Rear cap of an MR16 lamp: it holds the two contact pins and houses the driver board. Zero is the flat rear face of the metal heat sink, distances going backward.

The cap's end must lie at 24.9 mm. The pins are 1.5 mm thick at 5.33 mm centres and stand out 7 mm from there. Inside, they run 10.5 mm forward from the cap's end. Each has a collar, 2.6 mm across, from 1.1 to 1.9 mm inside that end.

The driver board is 23 mm across and 1.6 mm thick, with its rear face at 17.3 mm. The pins pass through it and are soldered.

Three 2.2 mm tapping screws come through the heat sink on a 14.3 mm radius and reach 5.9 mm into the cap. Cooling fins begin 17 mm from the axis. The lamp is pushed into a socket and pulled out by hand. It runs at 12 V and about 65 °C, and must not feed a fire. 50,000 a year.

The pins must keep their 5.33 mm pitch and take the socket's push and pull, so I mould the cap round them. The nose's floor is 3 mm thick and buries each collar with 1.1 mm of plastic on either side.

The material is flame-retardant PBT with 30% glass, which keeps its shape at 65 °C and insulates.

The cap is 27.6 mm across with 1.5 mm walls, and ends in a 14 x 9 mm nose round the pins. A ledge inside carries the driver board at 17.3 mm, where the pins come through by 1.3 mm for soldering.

Three posts, 4.8 mm across, take the screws. They reach 16.7 mm from the axis, just inside the fins. Their 1.85 mm pilot holes are 8 mm deep, so the screws never bottom. The posts are 9.5 mm long and merge into the cap's side, which stiffens them.

The part in OpenSCAD (millimetres):

```openscad
// Lamp base. z = 0 is the lamp's front face and z falls toward the pins; the heat sink's rear face, the brief's zero, lies at z = -13.1.

$fn = 96;
eps = 0.01;

DRAFT = 1;
LEAST_DRAFT = 0.55;
LAMP_L = 45;
BOARD_T = 1.6;
LED_Z = -9.5;
FLOOR_T = 2;
FLOOR_Z = LED_Z - BOARD_T;
FIX_CIRCLE = 14.3;
FIX_L = 9.5;
POST_D = 4.8;
PILOT = 1.85;

// GU5.3 base
PIN_D = 1.5;
PIN_PITCH = 5.33;
PIN_OUT = 7;
PIN_IN = 10.5;

NOSE_END = PIN_OUT - LAMP_L;
CAP_R = 13.8;
CAP_WALL = 1.5;
CAP_TOP = FLOOR_Z - FLOOR_T;
CAP_END = NOSE_END + 4.5;
CAP_NOSE = [14, 9];
DRIVER_R = 11.5;
DRIVER_Z = CAP_END + 3.1;
PIN_R = PIN_D / 2;
PIN_COLLAR_R = 1.3;
PIN_COLLAR_Z = [1.1, 1.9];
NOSE_FLOOR = 3;
PIN_PROFILE = [
    [0, -PIN_OUT], [PIN_R - 0.2, -PIN_OUT], [PIN_R, 0.5 - PIN_OUT], [PIN_R, PIN_COLLAR_Z[0]],
    for (z = PIN_COLLAR_Z) [PIN_COLLAR_R, z],
    [PIN_R, PIN_COLLAR_Z[1]], [PIN_R, PIN_IN], [0, PIN_IN]
];

function lean(height, angle = DRAFT) = height * tan(angle);

inside = CAP_R - CAP_WALL;
narrow = lean(CAP_TOP - CAP_END);
floor = CAP_END + CAP_WALL;

// A half section of (radius, z) points, revolved about z.
module section(points) {
    rotate_extrude() polygon(points);
}

// A drafted core pin, d across at its root on z = 0, pointing down.
module pilot(d, depth) {
    translate([0, 0, -depth])
        cylinder(h = depth + eps, r1 = d / 2 - lean(depth, LEAST_DRAFT), r2 = d / 2 + lean(eps, LEAST_DRAFT));
}

module make_pin() {
    section(PIN_PROFILE);
}

// A drafted block with rounded corners, full size on z = 0, pointing down.
module rounded(size, radius, depth) {
    hull()
        for (x = [-1, 1], y = [-1, 1])
            translate([x * (size[0] / 2 - radius), y * (size[1] / 2 - radius), -depth])
                cylinder(h = depth + eps, r1 = radius - lean(depth), r2 = radius + lean(eps));
}

module post() {
    translate([0, 0, -FIX_L])
        cylinder(h = FIX_L, r1 = POST_D / 2 - 0.15, r2 = POST_D / 2);
}

module fixings() {
    for (angle = [0, 120, 240])
        rotate(angle) translate([FIX_CIRCLE, 0, CAP_TOP]) children();
}

module cavity() {
    section([
        [0, CAP_TOP + eps], [inside, CAP_TOP + eps], [inside, CAP_TOP], [inside - narrow, DRIVER_Z],
        [DRIVER_R - 0.5, DRIVER_Z], [DRIVER_R - 0.5, floor], [0, floor]
    ]);
}

module nose() {
    translate([0, 0, CAP_END])
        rounded(CAP_NOSE, 3, CAP_END - NOSE_END);
}

module nose_pocket() {
    translate([0, 0, floor])
        rounded([for (size = CAP_NOSE) size - 2 * CAP_WALL], 1.5, floor - NOSE_END - NOSE_FLOOR);
}

module cap() {
    difference() {
        union() {
            translate([0, 0, CAP_END])
                cylinder(h = CAP_TOP - CAP_END, r1 = CAP_R - narrow, r2 = CAP_R);
            fixings() post();
            nose();
        }
        fixings() pilot(PILOT, FIX_L - CAP_WALL);
        cavity();
        nose_pocket();
        for (side = [1, -1])
            translate([side * PIN_PITCH / 2, 0, NOSE_END]) make_pin();
    }
}

cap();
```
